Two ball bearings carry the screw of a linear drive. They sit in a pocket that opens downward, and this part keeps them there.

What it meets, from the housing's lower face:
- Bearings: outer rings 26 mm across, flush with that face. Inner rings 15.1 mm across; they turn and must not be touched.
- Screw: its collar, 14 mm across and 2.5 mm high, hangs below the face and turns.
- Housing: 44 mm across, with four M3 threads 8 mm deep on a 34 mm circle.
- Drive nut: a 38 mm flange that comes up from below and uses this part as its end stop, with up to 4,200 N: 2,500 N from the screw, and 1,700 N from the sea, which pushes the nut's piston up. Nothing may stand out toward it.

Each millimetre of height costs stroke, so keep it under 4 mm. Needed: 6 a year.

A plain disc does both jobs. It is turned from 6061 bar, 44 mm across like the housing, and 3 mm thick. The 21 mm bore overlaps the outer ring by 2.5 mm all round and clears the inner ring by about 3 mm and the collar by 3.5 mm. The collar is 2.5 mm high, so it stays 0.5 mm inside the disc, and the nut reaches the stop before it reaches the screw.

The stop face has to be flat, so the four M3 screws are countersunk from below. Their heads set the thickness: the cones go 1.75 mm deep and leave 1.25 mm of straight hole.

When the nut lands, its 38 mm flange covers the disc from the bore to beyond the 26 mm pocket. The screw that drives the nut up is itself drawn down as hard, and its bearings press those 2,500 N back on the disc from above, so the disc is squeezed between flange and outer ring. The sea's 1,700 N pass through the disc into the housing as compression. The small screws carry neither.

The part in FreeCAD (millimetres):

```python
"""Bearing cover. Z = 0 is the stop face, which looks down at the nut; the housing's lower face is at Z = 3."""

import math
import FreeCAD as App
import Part
from FreeCAD import Vector

CLEAR = {2: 2.4, 3: 3.4, 4: 4.5, 5: 5.5}  # ISO 273 clearance holes
COVER_H = 3
COVER_D = 44
COVER_BORE = 21
COVER_CIRCLE = 34
COVER_SINK_D = 6.9


def ring_of(count, circle, start=0):
    """Evenly spaced places on a bolt circle."""
    return [(circle / 2 * math.cos(a), circle / 2 * math.sin(a)) for a in (math.radians(start + 360 * k / count) for k in range(count))]


COVER_PLACES = ring_of(4, COVER_CIRCLE)


def band(inner, outer, low, high):
    """A ring, from its diameters and heights."""
    ring = Part.makeCylinder(outer / 2, high - low, Vector(0, 0, low))
    return ring.cut(Part.makeCylinder(inner / 2, high - low + 2, Vector(0, 0, low - 1)))


cover = band(COVER_BORE, COVER_D, 0, COVER_H)
sink_h = (COVER_SINK_D - CLEAR[3]) / 2  # 90 degree countersink
for x, y in COVER_PLACES:
    sink = Part.makeCone(COVER_SINK_D / 2, CLEAR[3] / 2, sink_h, Vector(x, y, 0))  # for ISO 10642
    hole = Part.makeCylinder(CLEAR[3] / 2, COVER_H - sink_h + 1, Vector(x, y, sink_h))
    cover = cover.cut(sink.fuse(hole))

result = cover.removeSplitter()
Part.show(result)
```
